A piezo stack, 5 x 5 x 18 mm, works inside a steel frame that grows 10.3 ppm/K, while the ceramic hardly grows at all; one spacer at each end of the stack must make up the difference from −20 to 80 °C. The column of stack, two spacers and a 0.3 mm stainless shim should grow 0.02 to 0.04 µm/K less than the frame over the same length, and the frame's seats, 5 mm square, will be cut to suit. Each spacer passes on up to 850 N along the axis, is bonded to the stack at one end, bears dry at the other, and may be up to 7 mm long. One in each column also has the drive leads glued to its side. The need is 1600 a year.

The spacer has to outgrow steel, and aluminium does, at 23.6 ppm/K. Two spacers of 5.5 mm and the shim grow 11 x 23.6 + 5 = 265 nm/K. The frame grows 29.3 x 10.3 = 302 nm/K over the column's length. The difference, 0.037 µm/K, is inside the range asked.

The section matches the stack at 5 x 5 mm, so the ceramic is supported over its whole end. At 850 N the stress is 850 / 25 = 34 MPa, which is light for 6061-T6.

That leaves a plain block, sawn from square bar and deburred. Both ends are lapped parallel, because a wedge would load one edge of the ceramic.

CAD program (build123d, mm):

```python
"""Stack spacer."""

from build123d import *

STACK_W = 5
SPACER_L = 5.5
ON_FLOOR = (Align.CENTER, Align.CENTER, Align.MIN)

with BuildPart() as spacer:
    Box(STACK_W, STACK_W, SPACER_L, align=ON_FLOOR)

result = spacer.part
```
